The rear panel of a wafer tool, 1.1 kg, needs a bar to hold the middle of its top edge; the bar hangs under the rear top beam and fills the 330 mm between two upright bars. Taking the beam's inner face and underside as datum, the beam has a groove for M6 nuts 20 mm outward, and the panel's inner side lies 30 mm outward, with an M4 screw at mid-length, 10 mm down, that reaches 7 mm past it. Two 12 mm spring rods, 60 mm either side of the middle, rise to 14 mm below the beam and come within 1 mm of the datum face, and a rubber buffer can let them run 0.5 mm further; 20 bars a year, for a clean room.

The moving rods decide the depth of this bar. With the buffer pressed they come within 0.5 mm of the beam's inner face, too close for a bar flush with that face. I set its inner side back 3 mm, which leaves 3.5 mm of air, and the section becomes 20 x 27 mm.

It is solid 6063-T6, a 20 x 30 mm flat bar milled down to 27 mm on its inner side. A profile with a 16 x 7 mm hollow next to the rods would weigh 0.1 kg less, but that section is not a stock one, and 20 bars take only 6.6 m a year, too little to pay for a die.

The bar is sawn to 329.5 mm, which gives it 0.5 mm of play between the upright bars. At the full 330 mm it would have none, and a bar sawn slightly long wouldn't go in.

Two M6 cap screws, 220 mm apart, go up into slot nuts in the beam. Their 11 mm counterbores are 10 mm deep, so the 6 mm heads lie 4 mm inside the bar, and 10 mm of metal is left to clamp.

The panel's screw gets an M4 thread 8.5 mm deep at mid-length, enough for the 7 mm that reaches in. It is well away from both counterbores. The panel weighs 11 N, so strength plays no part.

The part in CadQuery (millimetres):

```python
"""Short panel bar. x runs down from the beam's underside, y outward from its inner face, z along the bar from mid-length."""

import math
import cadquery as cq

THREAD_PITCH = {2.5: 0.45, 3: 0.5, 4: 0.7, 5: 0.8, 6: 1, 8: 1.25, 10: 1}  # M10 is fine
TAP_DRILL = {2.5: 2.05, 3: 2.5, 4: 3.3, 5: 4.2, 6: 5, 8: 6.8, 10: 9}
CLEARANCE_DRILL = {2.5: 2.9, 3: 3.4, 4: 4.5, 5: 5.5, 6: 6.6, 8: 9}
COUNTERBORE = {3: 6, 4: 7.5, 5: 9, 6: 11, 8: 15}
WIDTH = 450
CELL, EDGE_R = 40, 0.8
HALF_CELL = CELL / 2
OUTER_Y = WIDTH / 2
INNER_Y = OUTER_Y - CELL
BAR_W, BAR_DEPTH = 20, 30  # stock flat bar, before its inner side is milled
BAR_SCREW_SPAN = 220
BAR_PLAY = 0.5  # in length, between the upright bars
END_BAR_SETBACK = 3  # room for the springs' sliders as the rear buffer gives
PANEL_T = 3.04
BAR_SCREW_D = 6
PANEL_SCREW_D, PANEL_SCREW_LENGTH = 4, 10


def thread_depth(d, length, grip):
    """The thread runs a pitch and a half past the screw's tip, to the next half millimetre."""
    return math.ceil(2 * (length - grip + 1.5 * THREAD_PITCH[d])) / 2


length = 2 * (INNER_Y - BAR_W) - BAR_PLAY
setback = END_BAR_SETBACK
thread = thread_depth(PANEL_SCREW_D, PANEL_SCREW_LENGTH, PANEL_T)

bar = (
    cq.Workplane("XY")
    .center(BAR_W / 2, (setback + BAR_DEPTH) / 2)
    .rect(BAR_W, BAR_DEPTH - setback)
    .extrude(length / 2, both=True)
    .edges("|Z")
    .fillet(EDGE_R / 2)
)

# counterbored holes for the bar's own screws
bar = (
    bar.copyWorkplane(cq.Workplane("YZ", origin=(BAR_W, 0, 0)))
    .pushPoints([(HALF_CELL, -BAR_SCREW_SPAN / 2), (HALF_CELL, BAR_SCREW_SPAN / 2)])
    .cboreHole(CLEARANCE_DRILL[BAR_SCREW_D], COUNTERBORE[BAR_SCREW_D], BAR_W / 2)
)

# tapped hole for the panel screw, with the tap drill running on past the thread
bar = (
    bar.copyWorkplane(cq.Workplane("ZX", origin=(BAR_W / 2, BAR_DEPTH, 0)))
    .pushPoints([(0, 0)])
    .cboreHole(
        TAP_DRILL[PANEL_SCREW_D],
        PANEL_SCREW_D,
        thread,
        depth=thread + 2 * THREAD_PITCH[PANEL_SCREW_D],
    )
)

result = bar
```
